- Keeps dirt and knocks off a motor's signal socket until the installer fits the cable; pushed on and pulled off by hand, without tools.
- Heights count from the flat seat under the socket, in mm.
- Socket: a foot of 19.4 x 14.4, overhung from height 1.4 to 1.8 by a lip of 20.6 x 15.6 with R3.2 corners. The lip slopes inward above that.
- Inside must fit a shroud of 9.6 x 11.6, up to 8.7 high, and two screw towers up to 6.6. The towers are 5.3 across and stand in opposite corners, 6.3 along and 3 across from the socket's centre. In the other two corners, 7.2 along and 3 across, are screw heads 3.8 across, up to 4.5.
- On one long and one short side the motor's cover steps up by 0.6, starting 7.5 and 10.6 from the socket's centre.
- Headroom: 20 above the seat.
- It has to stay on in transit. 200,000 a year.

A hand has to stretch this part over a lip, so it is soft TPE with a 1 mm wall, injection moulded.

The hold comes from a bead inside the hem. It stands 0.5 mm inward and ends at 1.4 mm, just under the socket's lip. A 25° lead-in below it opens the hem as the cap is pushed on. Above the bead the skirt is 20.4 x 15.4 mm inside, so the lip stretches it by 0.1 mm a side and it doesn't rattle.

The hem starts at 0.7 mm. The skirt reaches out over the cover's 0.6 mm step, so a lower hem would land on it; this one clears it by 0.1 mm.

The ceiling over the shroud lies at 9.3 mm, 0.6 mm above it. A hollow, rounded tip on top, 2.5 mm high, gives the fingers something to pull and brings the height to 12.8 mm. In the mould, the soft bead is stripped off the core.

CAD program (OpenSCAD, mm):

```openscad
// Protective cap.

$fn = 96;

CAP_WALL = 1;
CAP_R = 2.8;
CAP_TOP = 10.3;
CAP_EDGE_R = 2;
CAP_TIP_D = 10.8;
CAP_TIP_H = 2.5;
// above the skirt
CAP_L = 19.8;
CAP_W = 14.8;
// heights of the skirt's edge, bulge and end; how far it stands out, and turns in again
CAP_HEM = 0.7;
CAP_BULGE = 2.6;
CAP_WAIST = 7.2;
CAP_FLARE = 1.3;
CAP_TUCK = 0.4;
LIP_AT = 1.4;
CAP_BEAD = 0.5;
CAP_LEAD = 0.6;
LEAD_IN = 25;

STEPS = 16;  // per piece of a curve
eps = 0.01;

function span(v) = abs(v.x) + abs(v.y);
function scaled(t, d) = t * span(d) / span(t);

// Cubic from p to q with slopes m and n, over a length h
function cubic(p, q, m, n, h, s) =
    (1 + 2 * s) * pow(1 - s, 2) * p + s * s * (3 - 2 * s) * q
    + h * s * (1 - s) * ((1 - s) * m - s * n);

// Smooth curve through three points; without a middle tangent its curvature is continuous
function spline(a, b, c, start, end, middle = undef) =
    let (
        h = norm(b - a),
        k = norm(c - b),
        u = (b - a) / h,
        v = (c - b) / k,
        bend = (v - u) / (h + k),
        m = scaled(start, u - bend * h),
        n = scaled(end, v + bend * k),
        mid = is_undef(middle)
            ? (3 * (k * u + h * v) - k * m - h * n) / (2 * (h + k))
            : scaled(middle, u + bend * h)
    )
    concat(
        [for (i = [0:STEPS - 1]) cubic(a, b, m, mid, h, i / STEPS)],
        [for (i = [0:STEPS]) cubic(b, c, mid, n, k, i / STEPS)]
    );

// Arc that leaves p along a tangent and ends in q, listed from q up to just before p
function tangent_arc(p, q, tangent) =
    let (
        d = q - p,
        from = atan2(tangent.y, tangent.x),
        turn = atan2(d.y, d.x) - from
    )
    [for (i = [STEPS:-1:1])
        let (a = turn * i / STEPS)
        p + norm(d) * sin(a) / sin(turn) * [cos(from + a), sin(from + a)]];

// Rounded rectangle about the corner centres [x, y], its radius and height following the side
module rounded_body(side, x, y) {
    quarter = floor($fn / 4);
    n = 4 * (quarter + 1);
    last = len(side) - 1;
    signs = [[1, 1], [-1, 1], [-1, -1], [1, -1]];
    points = [for (p = side, c = [0:3], i = [0:quarter])
        let (a = 90 * (c + i / quarter))
        [signs[c].x * x + p.x * cos(a), signs[c].y * y + p.x * sin(a), p.y]];
    faces = concat(
        [[for (i = [0:n - 1]) i]],
        [for (j = [0:last - 1], i = [0:n - 1])
            [j * n + i, (j + 1) * n + i, (j + 1) * n + (i + 1) % n]],
        [for (j = [0:last - 1], i = [0:n - 1])
            [j * n + i, (j + 1) * n + (i + 1) % n, j * n + (i + 1) % n]],
        [[for (i = [n - 1:-1:0]) last * n + i]]
    );
    polyhedron(points, faces, convexity = 6);
}

// The cap's outside, or with a wall its room.
module cap_body(wall) {
    top = CAP_TOP - wall;
    edge = CAP_EDGE_R - wall;
    r = CAP_R - wall;
    x = CAP_L / 2 - CAP_R;
    y = CAP_W / 2 - CAP_R;
    bulge = r + CAP_FLARE;
    bead = r + CAP_FLARE - CAP_BEAD;
    hem = wall > 0 ? bead + CAP_LEAD * tan(LEAD_IN) : bulge - CAP_TUCK;

    skirt = wall > 0
        ? [[hem, CAP_HEM - eps], [hem, CAP_HEM], [bead, CAP_HEM + CAP_LEAD],
           [bead, LIP_AT], [bulge, LIP_AT]]
        : tangent_arc([bulge, CAP_BULGE], [hem, CAP_HEM], [-0.03, -1]);
    side = concat(
        skirt,
        spline([bulge, CAP_BULGE], [r + 0.05, CAP_WAIST], [r, top - edge],
               start = [-0.03, 1], middle = [-0.06, 1], end = [-0.03, 1]),
        [for (i = [1:STEPS])
            let (a = 90 * i / STEPS)
            [r - edge + edge * cos(a), top - edge + edge * sin(a)]]
    );
    rounded_body(side, x, y);

    // the soft tip that it is pulled off by
    rotate_extrude()
        polygon(concat(
            spline([0, top + CAP_TIP_H], [CAP_TIP_D / 4, top + 0.6 * CAP_TIP_H], [CAP_TIP_D / 2, top],
                   start = [1, 0], end = [1, -0.2]),
            [[CAP_TIP_D / 2, top - eps], [0, top - eps]]
        ));
}

difference() {
    cap_body(0);
    cap_body(CAP_WALL);
}
```
